Four of a drone's eight rotors turn anticlockwise, seen from above. This is their propeller.
- Thrust upward: 6.1 N in hover, about 14 N at full throttle. Speed up to 9,500 rpm, torque up to 0.3 N m.
- The next rotor's axis is 306 mm away, and its propeller is just as large.
- It drops on an M5 stud and rests on a driver 19.5 mm across. A washer and nut clamp it from above.
- The driver's top has three recesses at 120 degree steps, open at its rim and 4.5 mm deep. Their inner ends are round, 6.4 mm across, centred 7 mm from the axis. Screw heads fill the lowest 2.5 mm of each.
- The torque must not depend on the nut's friction.
- Outdoors; 1,200 a year.

A diameter of 280 mm leaves 26 mm to the neighbour's disc. The twisted blades are moulded in PA6-GF30, which gives every copy the same shape at this volume.

Blade angle falls from 17.6 degrees at 60 mm radius to 7.7 at the tip, so the pitch stays near 119 mm along the working blade. Thickness goes from 5.6 mm beside the hub to 1.3 mm at the tip, since bending and pull both grow toward the root. The blade also rises 3.6 mm on its way out. At speed its own pull tries to straighten it, which works against the bending by thrust.

The hub is 14 mm across and 8 mm high, with a 5.1 mm bore. Three dogs under it reach 1.5 mm into the driver's recesses, 0.5 mm short of the screw heads. Each carries about 18 N of the drive.

The part in build123d (millimetres):

```python
"""Right propeller."""

import math
from build123d import *

DRAFT = 1
ADAPTER_SCREW_R = 7
SCALLOP_D = 6.4
PROP_HUB_D, PROP_HUB_H, PROP_BORE = 14, 8, 5.1
PROP_DOG, PROP_DOG_PLAY = 1.5, 0.3  # three dogs in the adapter's scallops carry the torque
BLADE_STEP, BLADE_LAND = 10, 0.8
BLADE = [(6.2, -6.2, 0, 6.6, 0), (6.4, -6.3, 13, 5.6, 0), (7.8, -7.1, 25, 4.4, 0), (10, -8.4, 28, 3.6, 0.3), (12, -10.2, 25, 3, 0.6), (13.2, -11.6, 21, 2.8, 0.9), (13.7, -12.4, 17.6, 2.6, 1.2),
         (13.6, -12.7, 15.2, 2.4, 1.5), (13.1, -12.5, 13.3, 2.2, 1.8), (12.2, -11.9, 11.9, 2.1, 2.1), (11, -11, 10.7, 2, 2.4), (9.5, -9.8, 9.8, 1.8, 2.7), (7.6, -8.3, 9, 1.6, 3),
         (5.1, -6.3, 8.3, 1.5, 3.3), (1.2, -3.4, 7.7, 1.3, 3.6)]
UP = (Align.CENTER, Align.CENTER, Align.MIN)


def polar(r, angle):
    return r * math.cos(math.radians(angle)), r * math.sin(math.radians(angle))


def turned(profile):
    """A half section (radius, z) to revolve about z."""
    with BuildSketch(Plane.XZ, mode=Mode.PRIVATE) as sketch:
        Polygon(*profile, align=None)
    return sketch.sketch


ADAPTER_HOLES = [polar(ADAPTER_SCREW_R, 120 * k) for k in range(3)]


def blade_stations(hand):
    """From tip to tip: x, the two edges as (y, z) with the lower y first, the thickness, and the side of the leading edge. hand 1 turns anticlockwise."""
    rows = []
    for k in range(1 - len(BLADE), len(BLADE)):
        lead, trail, angle, thick, rise = BLADE[abs(k)]
        side = hand * (1 if k > 0 else -1)
        edges = [(side * y, PROP_HUB_H / 2 + rise + y * math.tan(math.radians(angle))) for y in (lead, trail)]
        rows.append((k * BLADE_STEP, *sorted(edges), thick, side * min(abs(k) / 2, 1)))
    return rows


def aerofoil(x, left, right, thick, nose):
    """A flat-bottomed section, thickest toward the leading edge, with a land on both edges."""
    point = lambda f, up: Vector(x, left[0] + f * (right[0] - left[0]), left[1] + f * (right[1] - left[1]) + up)
    swell = lambda f: 4 * f * (1 - f) * (1 + 0.6 * nose * (2 * f - 1)) * (thick - BLADE_LAND)
    share = 0.5 + 0.35 * abs(nose)
    steps = [k / 4 for k in range(5)]
    back = [point(f, BLADE_LAND / 2 + share * swell(f)) for f in steps]
    belly = [point(f, -BLADE_LAND / 2 - (1 - share) * swell(f)) for f in steps[::-1]]
    return Face(Wire([Edge.make_spline(back, parameters=steps), Edge.make_line(back[-1], belly[0]), Edge.make_spline(belly, parameters=steps), Edge.make_line(belly[-1], back[0])]))


hand = 1

r, waist = PROP_HUB_D / 2, PROP_HUB_H / 2 * math.tan(math.radians(DRAFT))
with BuildPart() as prop:
    loft([aerofoil(*row) for row in blade_stations(hand)])
    revolve(turned([(0, 0), (r - waist, 0), (r, PROP_HUB_H / 2), (r - waist, PROP_HUB_H), (0, PROP_HUB_H)]), Axis.Z)
    with BuildSketch():
        with Locations(*ADAPTER_HOLES):
            Circle((SCALLOP_D - PROP_DOG_PLAY) / 2)
        Circle(r - 0.5, mode=Mode.INTERSECT)
    extrude(amount=-PROP_DOG, taper=3 * DRAFT)
    Cylinder(PROP_BORE / 2, PROP_HUB_H, align=UP, mode=Mode.SUBTRACT)

result = prop.part
```
